Please design the shaft of a 400 W servo motor, 20,000 a year. Positions are from the mounting face, plus toward the driven machine.

- Output: 11 h6 to +30, key 4 x 4 x 18 flush with the tip, M4 thread 8 deep. A pulley must stop clear of the bracket, which ends at +5.
- Optional seal, bore 14, between +0.7 and +5.
- Front bearing 15 x 32 x 9, from -10.8 to -1.8, sliding in its housing.
- Rotor core, bore 16, from -33 to -11.8, key 3 x 3 x 16.
- Rear bearing 12 x 28 x 8, from -46.5 to -38.5, which locates the shaft both ways.
- Encoder hub, bore 8 H6, on the end face at -55.5, held by an M3 screw and clocked by a 2 mm pin at -54.2 whose tip is at radius 3.

Loads are 245 N radial at +15, 98 N axial either way and 3.65 N m. Top speed is 5000 rpm. Magnets and encoder must agree in angle.

Diameters fall away from a collar near the front bearing, so everything slides on from one end or the other. The collar is 19.5 mm across and 1 mm wide; it stops the rotor core on one side and the bearing on the other.

C45 is turned from both ends and ground on five seats and on the 14 mm land, which is plunge-ground, as the spiral left by turning could carry oil past the seal's lip. Centres carry the shaft for grinding, and a plain tapped mouth would give them only a sharp edge; so each mouth has a 60° countersink, 5 mm across, which stays inside the slot floors at radius 3.0 and 2.8. It takes the first 0.9 mm of the M4 thread's 8 mm and 1.7 mm of the M3's 7.5 mm, and leaves the encoder hub a seat 1.1 mm wide on the end face. Bending at the root of the 11 mm end is 245 N x 9.5 mm / 131 mm³ = 18 MPa, and a 0.8 mm radius eases that corner. The 14 mm land ends at +5.5, so a pulley stops 0.5 mm clear of the bracket.

The core's seat is 16.03 mm, a light press. Its end forms the rear bearing's shoulder, and an 11.5 mm groove takes a circlip on the other side. The encoder stub is 7.99 mm.

All three slots lie in one line and are milled in one clamping, which keeps magnets and encoder in step. The rotor key's slot bottoms at radius 6.2, so its cutter runs out above the 12 mm bearing seat.

The part in CadQuery (millimetres):

```python
"""Shaft. The mounting face is at z = 67, and +z points toward the driven machine."""

import cadquery as cq

FLANGE_FACE = 67
SHAFT_TIP = FLANGE_FACE + 30
LEAD_IN = 0.4
M3 = 3
M3_CORE = 2.5
PILOT_TOP = FLANGE_FACE + 5
FRONT_BEARING, FRONT_BEARING_Z = (15, 32, 9, 20.4), 56.2
REAR_BEARING, REAR_BEARING_Z = (12, 28, 8, 17.1), 20.5
WAVE_Z = FRONT_BEARING_Z + FRONT_BEARING[2]
CIRCLIP_GROOVE_D = 11.5
CIRCLIP_GROOVE_W = 1.1
RETAINER_Z = REAR_BEARING_Z + REAR_BEARING[2]
ROTOR_BORE = 16
ROTOR_KEY_W = 3
SHAFT_D, SEAL_LAND_D, SEAL_LAND_TOP = 11, 14, PILOT_TOP + 0.5  # a pulley seats on the land's shoulder, clear of the bracket
SHOULDER_R = 0.8
KEY_W = 4
KEY_L = 18
KEYWAY_DEPTH = 2.5
KEYWAY_W = KEY_W - 0.03  # P9
END_THREAD, END_THREAD_L = 4, 8
CENTRE_D = 5  # 60° countersinks, which carry the shaft for grinding; inside the slots' floors
COLLAR_D, COLLAR_Z = 19.5, FRONT_BEARING_Z - 1
ROTOR_SEAT_D = ROTOR_BORE + 0.03
DRIVE_SLOT_W, DRIVE_SLOT_R = ROTOR_KEY_W - 0.02, 6.2  # P9
RELIEF_DEPTH = 0.15  # run-out of the wheel at the bearing shoulders
STUB_D, STUB_END, STUB_ROOT, STUB_THREAD_L = 7.99, 11.5, 18, 7.5
STUB_SLOT_W, STUB_SLOT_R, STUB_SLOT_END = 2.02, 2.8, 13.5


def revolved(corners):
    """A half section through (r, z), revolved about the shaft's axis."""
    return cq.Workplane("XZ").polyline(corners).close().revolve(360, (0, 0), (0, 1))


def tube(outside, inside, length, z=0.0):
    return cq.Workplane("XY", origin=(0, 0, z)).circle(outside / 2).circle(inside / 2).extrude(length)


SHAFT_OUTPUT = [(SEAL_LAND_D / 2 - 0.3, SEAL_LAND_TOP), (SEAL_LAND_D / 2, SEAL_LAND_TOP - 0.3), (SEAL_LAND_D / 2, WAVE_Z + 1),
                (FRONT_BEARING[0] / 2, WAVE_Z + 0.2), (FRONT_BEARING[0] / 2, FRONT_BEARING_Z), (COLLAR_D / 2, FRONT_BEARING_Z)]
SHAFT_REAR = [(STUB_D / 2 - LEAD_IN, STUB_END), (STUB_D / 2, STUB_END + LEAD_IN), (STUB_D / 2, STUB_ROOT),
              (REAR_BEARING[0] / 2 - LEAD_IN, STUB_ROOT), (REAR_BEARING[0] / 2, STUB_ROOT + LEAD_IN), (REAR_BEARING[0] / 2, RETAINER_Z),
              (ROTOR_SEAT_D / 2 - LEAD_IN, RETAINER_Z), (ROTOR_SEAT_D / 2, RETAINER_Z + 1.2), (ROTOR_SEAT_D / 2, COLLAR_Z), (COLLAR_D / 2, COLLAR_Z)]
KEYWAY_END, DRIVE_SLOT_END = SHAFT_TIP - KEY_L, COLLAR_Z - 2
TAP_RUN_OUT = 1.6
SHAFT_GROOVES = [(FRONT_BEARING[0] - 2 * RELIEF_DEPTH, FRONT_BEARING_Z), (REAR_BEARING[0] - 2 * RELIEF_DEPTH, RETAINER_Z - CIRCLIP_GROOVE_W),
                 (CIRCLIP_GROOVE_D, REAR_BEARING_Z - CIRCLIP_GROOVE_W)]

part = (
    cq.Workplane("XZ")
    .moveTo(0, SHAFT_TIP)
    .lineTo(SHAFT_D / 2 - 0.5, SHAFT_TIP)
    .lineTo(SHAFT_D / 2, SHAFT_TIP - 0.5)
    .lineTo(SHAFT_D / 2, SEAL_LAND_TOP + SHOULDER_R)
    .tangentArcPoint((SHAFT_D / 2 + SHOULDER_R, SEAL_LAND_TOP), relative=False)
    .polyline([*SHAFT_OUTPUT, *SHAFT_REAR[::-1], (0, STUB_END)], includeCurrent=True)
    .close()
    .revolve(360, (0, 0), (0, 1))
)
for d, z in SHAFT_GROOVES:
    part = part.cut(tube(COLLAR_D, d, CIRCLIP_GROOVE_W, z))

# Tapped ends, with their centres
for end, way, d, core, deep in ((SHAFT_TIP, -1, END_THREAD, 3.3, END_THREAD_L), (STUB_END, 1, M3, M3_CORE, STUB_THREAD_L)):
    floor, cone = deep + TAP_RUN_OUT, (CENTRE_D - d) / 2 * 3**0.5
    part = part.cut(revolved([(r, end + way * z) for r, z in (
        (0, 0), (CENTRE_D / 2, 0), (d / 2, cone), (d / 2, deep), (core / 2, deep), (core / 2, floor), (0, floor + 0.3 * core))]))

# In one line: the keyway, the slot of the rotor's key, and that of the encoder hub's pin
for floor, width, start, stop in ((SHAFT_D / 2 - KEYWAY_DEPTH, KEYWAY_W, KEYWAY_END, SHAFT_TIP + KEY_W),
                                  (DRIVE_SLOT_R, DRIVE_SLOT_W, RETAINER_Z - 2, DRIVE_SLOT_END),
                                  (STUB_SLOT_R, STUB_SLOT_W, STUB_END - 2, STUB_SLOT_END)):
    part = part.cut(
        cq.Workplane("YZ", origin=(floor, 0, (start + stop) / 2))
        .slot2D(stop - start + width, width, 90)
        .extrude(COLLAR_D / 2)
    )

result = part
```
